A thin steel probe, 2.3 mm across with a bevelled tip, slides up and down through the foot of a lab instrument. It needs a guide that keeps it in line while it pierces vial caps, and that users can replace.

Take the joint between the foot's two plates as z = 0. The upper plate is 5 thick with a 13.1 mm hole. The lower plate is 4 thick; from the joint it has a 16.2 mm counterbore, 2 deep, then a 12.1 mm hole. The plates are screwed together round the guide. Nothing else comes lower than z = 60 above it.

At rest the tip is parked about 0.7 mm below the joint. A new probe is fed in from above by hand. The guide is wetted by water, ethanol and methanol, and can't be oiled. 400 a year go into new machines.

The probe rubs dry, in solvents, so the guide is PTFE: it is slippery and none of these liquids attacks it. At this volume it is turned from rod, with bore and seat in one chucking so that they run true.

A 16 mm flange, 2 thick, fills the counterbore and is trapped by the upper plate. No screw or glue is needed, and taking off the lower plate frees the guide. Below it a 12 mm spigot ends flush with the foot. Above it a 13 mm barrel rises through the upper plate to z = 10.

The total height of 14 gives the probe nearly 13 mm of guided length. The bore is 2.45, which leaves 0.15 of play: enough to slide, too little to tilt much. A 90° funnel, 5 across at the top, catches the tip of a new probe. The parked tip stays inside the bore.

The model, in OpenSCAD:

```openscad
// Guide insert, as it stands in the foot. Here z = 0 is the spigot's lower end, 4 below the joint between the plates.

$fn = 96;
eps = 0.01;

PROBE_D = 2.3;
GUIDE_T = 4;
INSERT_D = 13;
INSERT_FLANGE = 16;
INSERT_SPIGOT = 12;
INSERT_SEAT = 2;
INSERT_H = 14;
INSERT_BORE = PROBE_D + 0.15;
INSERT_FUNNEL = 5;

INSERT_PROFILE = [
    [0, 0],
    [INSERT_SPIGOT / 2, 0],
    [INSERT_SPIGOT / 2, GUIDE_T - INSERT_SEAT],
    [INSERT_FLANGE / 2, GUIDE_T - INSERT_SEAT],
    [INSERT_FLANGE / 2, GUIDE_T],
    [INSERT_D / 2, GUIDE_T],
    [INSERT_D / 2, INSERT_H - 0.6],
    [INSERT_D / 2 - 0.6, INSERT_H],
    [0, INSERT_H]
];

module insert() {
    difference() {
        rotate_extrude() polygon(INSERT_PROFILE);

        // bore
        translate([0, 0, -eps])
            cylinder(d = INSERT_BORE, h = INSERT_H + 2 * eps);

        // 90 degree funnel
        translate([0, 0, INSERT_H - INSERT_FUNNEL / 2])
            cylinder(r1 = 0, r2 = INSERT_FUNNEL / 2 + eps, h = INSERT_FUNNEL / 2 + eps);
    }
}

insert();
```
